On each side of a delivery robot a rocking beam carries a drive wheel at one end. This part joins a swivel castor to the other end, outboard and ahead of the beam. Dimensions for the right side are from the robot's centreline, the drive axle and the ground.

- Beam: flat top at 100 high, from 166 to 186 out and 205 to 255 ahead. Three M8 screws come up through it, 176 out, at 214, 230 and 246 ahead.
- Castor: swivel axis 230 out and 310 ahead, plate top at 100 high, four M8 holes, 61.5 apart lengthways and 51.5 across. Its wheel touches the ground 30 off the axis, in any direction.
- Load: 500 N upwards at the wheel.
- Left and right are both needed, 600 in all each year.

Beam and castor both end at 100 high, so a flat plate laid on top joins them without a bend or a step. Being flat, with plain threads right through, the same piece turned over is the left arm.

The narrowest neck, at the inner corner, is about 43 wide. The wheel can stand 63 + 30 = 93 from it, which gives 500 × 0.093 = 46 N m. At 12 thick the section modulus is 43 × 12² / 6 = 1,032 mm³, so the stress is 45 MPa. Along the row of beam screws the holes leave 26 of 50, and the wheel stands up to 84 away: 42 N m on 624 mm³, or 67 MPa. Both are low for 6061-T6. The thickness also gives each M8 thread one and a half diameters, so no nuts are needed above.

The outer edge runs slantwise from beam to castor. A 40 mm hole sits over the swivel. The plate is laser-cut, then drilled and tapped in a jig.

The part in CadQuery (millimetres):

```python
"""Castor arm. Turned over, it is the left one.
x runs out from the robot's centreline and -y ahead from the drive axle; z = 0 is the middle of the thickness, 106 above the ground."""

import cadquery as cq

CASTOR_X = 230
CASTOR_Y = 310
WHEEL_W = 40
TRACK = 460
RIM_IN = 24
ROCKER_X = TRACK / 2 - RIM_IN - WHEEL_W / 2
ROCKER_T = 20
NOSE_Y = -255
ARM_X = ROCKER_X - ROCKER_T / 2
ARM_Y = -205
ARM_T = 12
ARM_BOLT_Y = (-214, -230, -246)


def arm_corners(gap=0, back=ARM_Y):
    """The right arm's corners in plan. gap and back enlarge them for the opening round the arm in the robot's base plate; the arm itself needs neither."""
    inner, left, right = ARM_X - 12 - gap, CASTOR_X - 34 - gap, CASTOR_X + 35 + gap
    step, front = NOSE_Y - gap, -CASTOR_Y - 40 - gap
    return [(inner, back, 4 + gap), (left + 6 + 1.4 * gap, back, 15), (right, step + 1.4 * gap - 14, 30), (right, front, 9 + gap), (left, front, 8 + gap), (left, step, 10 - gap), (inner, step, 4 + gap)]


CASTOR_HX = 61.5  # bolt holes apart, along the plate's length
CASTOR_HY = 51.5  # bolt holes apart, along its width

corners = arm_corners()
arm = cq.Workplane("XY").polyline([(x, y) for x, y, r in corners]).close().extrude(ARM_T / 2, both=True)
for x, y, r in corners:
    arm = arm.edges(cq.selectors.NearestToPointSelector((x, y, 0))).fillet(r)

arm = (
    arm.faces(">Z").workplane(origin=(0, 0, 0))
    .pushPoints([(ARM_X, y) for y in ARM_BOLT_Y])
    .hole(8)
    .faces(">Z").workplane(origin=(CASTOR_X, -CASTOR_Y, 0))
    .hole(40)
    .faces(">Z").workplane(origin=(CASTOR_X, -CASTOR_Y, 0))
    .rarray(CASTOR_HY, CASTOR_HX, 2, 2)
    .hole(8)
)

result = arm
```
